Four of these in each machine, 2,400 a year, carry the ends of two rolls in a sheet roller and let them slide in upright or slanting slots. Taking as datum the axis of the roll journal, 24.94 mm thick and at least 51 mm long, the slot is 38.2 mm wide with a round top and a flat floor with 10.5 mm corner radii, in a wall that starts 8 mm from the roll's end and is 52 mm thick at the left end of the rolls and 37 mm at the right, where the block may stand out of it. At one roll, a pin with a 45° flat lifts the block by its lower front edge, the flat passing 9 mm in front of and 23 mm below the axis; at the other, a 10 mm screw pushes up from 23 mm below. Each block must fit either end, carry 2.8 kN on a slowly turning journal, and be oiled by hand in a dusty workshop.

One block for all four places keeps the part count down, so both lower corners get the same 10 mm, 45° ramp. Whichever way round the block stands, one ramp faces the pin.

It is cast iron, which runs well on an oiled steel journal. Between the chamfers at least 48 mm bears, so the pressure is only 2,800 N / (25 × 48 mm) = 2.3 MPa. The bore and flange are turned in one chucking, then the flats and ramps are milled.

The body is 38 mm wide and 46 mm high, with a round top that seats in the slot's end. Its flanks reach 13 mm below the axis. The pin pushes sideways as hard as it lifts, and the flank opposite takes that push without the block tipping.

A 50 mm flange, 7 mm thick, lies in the 8 mm space between roll and wall, so the block can't wander out. A 3 mm oil hole runs through the flange, where a can reaches it.

The part in CadQuery (millimetres):

```python
"""Guide block. Z runs along the journal's axis, away from the roll, from the flange's wall side; +Y is up the slot."""

import cadquery as cq

JOURNAL_D = 25
EDGE = 0.5
SLOT_W = 38
GUIDE_H, GUIDE_L, GUIDE_RAMP, OIL_HOLE = 46, 45, 10, 3  # flat-sided bushes that slide in the slots and seat in their ends
GUIDE_FLANGE, FLANGE_T = 50, 7  # the end float lets a roll tilt by its whole travel, for cones


def guide_section():
    """A ramp at each lower corner lets one block fit both ends; the flanks reach down to take the wedge's push squarely."""
    x, y = SLOT_W / 2, GUIDE_H / 2
    return (
        cq.Workplane("XY")
        .moveTo(-x + GUIDE_RAMP, -y)
        .lineTo(x - GUIDE_RAMP, -y)
        .lineTo(x, -y + GUIDE_RAMP)
        .lineTo(x, y - x)
        .threePointArc((0, y), (-x, y - x))
        .lineTo(-x, -y + GUIDE_RAMP)
        .close()
    )


flange = cq.Workplane("XY").circle(GUIDE_FLANGE / 2).extrude(-FLANGE_T)
oil_hole = (
    cq.Workplane("XZ", origin=(0, 0, -FLANGE_T / 2))
    .circle(OIL_HOLE / 2)
    .extrude(-GUIDE_FLANGE)
)

block = (
    guide_section()
    .extrude(GUIDE_L)
    .union(flange)
    .faces(">Z")
    .workplane(origin=(0, 0, GUIDE_L))
    .hole(JOURNAL_D)
    .faces("<Z or >Z")
    .edges(cq.selectors.RadiusNthSelector(0))
    .chamfer(EDGE)
    .cut(oil_hole)
)

result = block
```
